The round control post of a field robot, 34.9 mm across, stands on an 8 mm steel foot plate, and this part stiffens the joint; all three are welded together. Someone may pull at the post's top, 448 mm above the plate, with 200 N in any direction. Rain that gets in beside the post must reach four 5 mm drain holes in it, 4 mm above the plate and on its diagonals, while the plate's bolts, with 13 mm heads, stand at (40, -25), (40, -5) and (0, -39) from the post's axis, and a clamp grips the post from 78 mm up; 150 are needed a year.

The pull gives 200 × 0.448 = 90 N m at the plate. A sleeve round the post spreads that over its own length, instead of leaving it to one weld at the foot.

A round sleeve would cover the drain holes. Square tube touches the post on four sides and leaves its corners open, just where the holes are. Tube of 38.1 mm with a 1.4 mm wall has 35.3 mm inside, so the post has 0.4 mm of play, or 0.2 on each side. The seam inside welded tube can stand prouder than that and stop the post, so it is filed flush after sawing; nothing else is machined. Its section modulus is about 2.3 cm³, so the steel sees some 39 MPa, or 52 when the pull is along a diagonal, and plain S235 will do.

It is sawn 53 mm long, which leaves 25 mm of post free under the clamp. The nearest bolt head stays 13 mm away, enough for a key.

The model, in build123d:

```python
"""Post socket."""

from build123d import *

BAR = 38.1
RAIL_Z = 558
RAIL_TOP = RAIL_Z + BAR
TOP_T = 8
DECK_Z = RAIL_TOP + TOP_T
SOCKET_WALL, SOCKET_R, SOCKET_TOP = 1.4, 3, 665


def box_tube(w, h, wall, r, z0, z1):
    """A length of rectangular tube along z."""
    with BuildSketch(Plane.XY.offset(z0)) as section:
        RectangleRounded(w, h, r) if r else Rectangle(w, h)
        RectangleRounded(w - 2 * wall, h - 2 * wall, r - wall, mode=Mode.SUBTRACT) if r > wall else Rectangle(w - 2 * wall, h - 2 * wall, mode=Mode.SUBTRACT)
    extrude(section.sketch, amount=z1 - z0)


POST_Z = DECK_Z + TOP_T

with BuildPart() as socket:
    box_tube(BAR, BAR, SOCKET_WALL, SOCKET_R, 0, SOCKET_TOP - POST_Z)

result = socket.part
```
